Eight M8 cap screws hold each end of a robot's aluminium inner arm to a joint hub. The piece wanted lies under their heads, on the arm's flat face, and spares the soft 6063 wall. It also keeps in a plastic cable sleeve, whose 73.8 mm shoulder ends flush with that face and whose 70 mm neck stands up through the middle. Measured from the joint axis, the screws sit on an 88 mm circle at 45°, 75°, 105° and 135° on each side of the arm's line. Their heads are 13 mm across, and each pulls with about 17 kN. Heads and piece turn inside a fixed round opening of 106 mm, whose edge begins 2 mm above the arm's face. A robot has two such joints, which makes 600 a year.

Under a 13 mm head on a 9 mm hole, 17 kN presses with about 250 MPa, too much for 6063. A 2 mm steel ring lets the load spread to roughly 17 mm across before it meets the aluminium, where the pressure falls to near 120 MPa.

One ring takes the place of eight washers and holds the sleeve as well. Its bore of 70.5 mm passes the neck and covers the sleeve's shoulder by 1.6 mm all round. The outside is 102 mm: half a millimetre beyond the heads, and 2 mm clear of the fixed opening on each side.

It is a flat part with eight plain holes, so it is laser cut from DC01 sheet, tumbled to take off the burr, and zinc plated.

The part in build123d (millimetres):

```python
"""Clamp ring."""

import math
from build123d import *

def polar(r, angle, x=0, y=0):
    return x + r * math.cos(math.radians(angle)), y + r * math.sin(math.radians(angle))


def pairs(*spots):
    return [(x, side * y) for x, y in spots for side in (1, -1)]


CLEAR = {3: 3.4, 4: 4.5, 5: 5.5, 6: 6.6, 8: 9.0}
SHEET_T = 2
HUB_BOLTS = pairs(*[polar(44, a) for a in range(45, 136, 30)])
CLAMP_RING = (102, 70.5)
ON_FLOOR = (Align.CENTER, Align.CENTER, Align.MIN)


def rod(d, z0, z1, spots=((0, 0),), mode=Mode.ADD):
    with Locations(*[(x, y, min(z0, z1)) for x, y in spots]):
        Cylinder(d / 2, abs(z1 - z0), align=ON_FLOOR, mode=mode)


def bore(d, z0, z1, spots=((0, 0),)):
    rod(d, z0, z1, spots, Mode.SUBTRACT)


def bush(outside, inside, length):
    with BuildPart() as part:
        rod(outside, 0, length)
        bore(inside, 0, length)
    return part.part


with BuildPart() as plate:
    add(bush(*CLAMP_RING, SHEET_T))
    bore(CLEAR[8], 0, SHEET_T, HUB_BOLTS)

result = plate.part
```
